A swinging arm is held by air cylinders that stand on its beams and push a rubber shoe against a fixed plate. Each needs a mount between cylinder and beam: the beam is 40 x 40 mm box tube with 4 mm walls and 5 mm corner radii, and may be tapped along its centre line; the cylinder's base is 47 mm square, centred on the beam, and takes four M5 screws through its body on a 32.5 mm square. The shoe pushes with 450 N, and its friction drags with 270 N across the beam, 127 mm from the beam's face. It is wet indoors; 80 mounts a year.

The cylinder can't be screwed to the beam directly. Its screws lie 16.25 mm from the centre line, where an M5 thread would run into the tube's side wall. An adapter plate moves the fixing to the centre line.

It is stainless 304, 80 x 48 x 5 mm, laser-cut, with four M5 threads on the 32.5 mm square. Two 5.5 mm holes lie 32 mm either side of the middle. There a 9.5 mm screw head clears the cylinder by 3.75 mm and can be reached with the cylinder in place.

The friction tries to tip the plate over the edge of the beam's flat, 15 mm from the centre line. Each beam screw then pulls (270 x 127 - 450 x 15)/(2 x 15) = 920 N, about 65 MPa in an M5. The width of 48 mm backs the whole base, and 5 mm of thickness gives the cylinder's screws more than five turns of thread.

The model, in FreeCAD:

```python
"""Brake plate."""

import FreeCAD as App
import Part
from FreeCAD import Vector

SIDES = (-1, 1)
CLEAR = {4: 4.5, 5: 5.5, 6: 6.6, 8: 9}  # clearance holes
BRAKE_CYL_HOLES = 32.5
BRAKE_CYL_SCREW = 5
BRAKE_PLATE = (80, 48, 5)
BRAKE_SCREW = 32


def grid(a, b):
    """The corners of a rectangle about the origin; two points if a side is 0."""
    return sorted({(s * a / 2, k * b / 2) for s in SIDES for k in SIDES})


def plate(length, width, t, radius, *holes):
    """A flat plate on z = 0 with round corners; holes are (d, places)."""
    part = Part.makeBox(length, width, t, Vector(-length / 2, -width / 2, 0))
    corners = [e for e in part.Edges if e.BoundBox.ZLength > t / 2]
    part = part.makeFillet(radius, corners)
    drills = [
        Part.makeCylinder(d / 2, t + 2, Vector(x, y, -1))
        for d, places in holes
        for x, y in places
    ]
    return part.cut(drills)


result = plate(
    *BRAKE_PLATE,
    3,
    (CLEAR[5], grid(2 * BRAKE_SCREW, 0)),
    (BRAKE_CYL_SCREW, grid(BRAKE_CYL_HOLES, BRAKE_CYL_HOLES)),
)
Part.show(result)
```
